A drone's hull is open underneath, and this cover closes it against spray while letting the payload hang from the frame. Measure from the hull's centre, with z up from the arm axes. The hull's oval rebate is 257.6 × 403.6 mm with its face at z = −42.8, and it offers one tapping screw at each end, at y = ±198.3, z = −48.1, with its head facing outwards and 32° down. The flat boss that takes each screw begins 4.15 mm in from that point. Inside, a 112 mm round circuit board reaches down to z = −53. Four 8 mm posts end at z = −68.2, at x = ±37, y = −85 and 34; 6 mm metal sleeves must bear directly on them from below, and 16 mm rubber balls press on the cover round each sleeve. A data lead leaves at (0, −92) through a 10 mm grommet. The payload's roof is at z = −85. Water that gets in must get out again. Yearly need: 40.

The payload hangs from the posts, so the cover only has to keep its shape and stand weather. ASA does that outdoors. Vacuum forming from 2 mm sheet needs one simple tool, which suits 40 a year.

The cover is a shallow bowl, 27 mm deep, with sides that lean in all the way so that it leaves the tool. Its flat crown at z = −70 lies against the ends of the posts with a 1.8 mm wall and leaves 15 mm to the payload for the rubber balls. The four 6.5 mm holes let the sleeves through to the metal, so tightening the screws doesn't crush the plastic.

The rim is 256 × 402 mm, 0.8 mm inside the rebate all round, to take up the spread of a formed and trimmed edge. Four 4 mm drain holes lie in the crown, the lowest place.

At the two end screws the hull's bosses stand 4.15 − 1.8 = 2.35 mm behind the wall, and a screw tightened over that gap would bow it inwards. So a spacer 6 mm across is glued inside the cover at each screw. It is cut from the sheet's clamped edge, which keeps its full 2 mm, and its flat end beds on the hollow wall in about 0.3 mm of gap-filling glue. That makes 2 + 0.3 = 2.3 mm and leaves the screw 0.05 mm to close. The 3.4 mm hole is drilled through wall and spacer together.

The part in build123d (millimetres):

```python
"""Belly cover."""

import functools
import math
from build123d import *

M3_CLEAR = 3.4
FULLNESS = 2.5
BELLY_ROWS = [(-43, 128, 201), (-51, 124, 196), (-59, 113, 182), (-66, 90, 151), (-70, 67, 122)]
COVER_WALL = 1.8
BELLY_BOTTOM = BELLY_ROWS[-1][0]
BELLY_SCREW = Pos(0, -198.3, -48.1) * Rot(122, 0, 0)
SPACER_D, SPACER_T, SPACER_GLUE = 6, 2, 0.3  # between the wall and the hull's boss at each end screw
DISH, DISH_L, DISH_W, DISH_DEPTH = Pos(0, -137, 61.3) * Rot(8, 0, 0), 62, 24, 2.2
DATA_PORT, PORT_D = (0, -92), 10
DRAINS, DRAIN_D = [(-30, 100), (30, 100), (-20, -112), (20, -112)], 4
POSTS = [(x, y) for x in (-37, 37) for y in (-85, 34)]
LIMITER_CLEAR = 6.5
TOP = (Align.CENTER, Align.CENTER, Align.MAX)
FLIP = Rot(180, 0, 0)
CUT = Mode.SUBTRACT


def polar(r, angle):
    return r * math.cos(math.radians(angle)), r * math.sin(math.radians(angle))


def oval(z, a, b):
    """The body's plan at one height: a superellipse, fuller at its corners than an ellipse."""
    ways = [polar(1, 90 + k * 360 / 32) for k in range(32)]
    reach = [(abs(x) ** FULLNESS + abs(y) ** FULLNESS) ** (-1 / FULLNESS) for x, y in ways]
    points = [Vector(a * x * f, b * y * f, z) for (x, y), f in zip(ways, reach)]
    return Face(Wire([Edge.make_spline(points, periodic=True, parameters=list(range(33)))]))


def inner_rows(rows, wall):
    """The inside of a formed cover, from its open rim to its flat crown."""
    up, out = math.copysign(1, rows[-1][0] - rows[0][0]), []
    for k, (z, a, b) in enumerate(rows[:-1]):
        before, after = rows[max(k - 1, 0)], rows[k + 1]
        slopes = [math.atan2(abs(after[0] - before[0]), before[i] - after[i]) for i in (1, 2)]
        drop = wall * math.cos(slopes[1]) if k else 0
        out.append((z - up * drop, *(v - (wall - drop * math.cos(s)) / math.sin(s) for v, s in zip((a, b), slopes))))
    return out + [(rows[-1][0] - up * wall, *rows[-1][1:])]


def bores(places, d, depth, above=0):
    """Round holes that run down the z axis of each place."""
    with Locations(*[p * Pos(0, 0, above) for p in places]):
        Cylinder(d / 2, depth + above, align=TOP, mode=CUT)


def level(points, z, down=False):
    return [Pos(x, y, z) * (FLIP if down else Location()) for x, y in points]


HALF_TURNS = [Rot(0, 0, 0), Rot(0, 0, 180)]


def dish(place, wall):
    """Presses an oval dish into a cover's outside, or, a wall further in, into its inside."""
    with BuildSketch(Plane(place).offset(-DISH_DEPTH - wall)) as floor:
        SlotOverall(DISH_L - 2 * DISH_DEPTH + wall, DISH_W - 2 * DISH_DEPTH + wall)
    extrude(floor.sketch, 6, taper=-45, mode=CUT)


@functools.cache
def cover_room(rows, dishes=()):
    with BuildPart() as room:
        loft([oval(*row) for row in inner_rows(rows, COVER_WALL)])
        for turn in dishes:
            dish(Rot(0, 0, turn) * DISH, COVER_WALL)
    return room.part


BELLY_HOLES = [(p, d) for points, d in ((POSTS, LIMITER_CLEAR), ([DATA_PORT], PORT_D), (DRAINS, DRAIN_D)) for p in level(points, BELLY_BOTTOM, True)] + [(t * BELLY_SCREW, M3_CLEAR) for t in HALF_TURNS]
rows = BELLY_ROWS
holes = BELLY_HOLES
dishes = ()

room = cover_room(tuple(rows), dishes)
with BuildPart() as cover:
    loft([oval(*row) for row in rows])
    for turn in dishes:
        dish(Rot(0, 0, turn) * DISH, 0)
    add(room, mode=CUT)
    # the glued spacers, drawn with their glue and from the middle of the wall
    with Locations(*[t * BELLY_SCREW * Pos(0, 0, -COVER_WALL / 2) for t in HALF_TURNS]):
        Cylinder(SPACER_D / 2, COVER_WALL / 2 + SPACER_GLUE + SPACER_T, align=TOP)
    for place, d in holes:
        bores([place], d, 5, 3)

result = cover.part
```
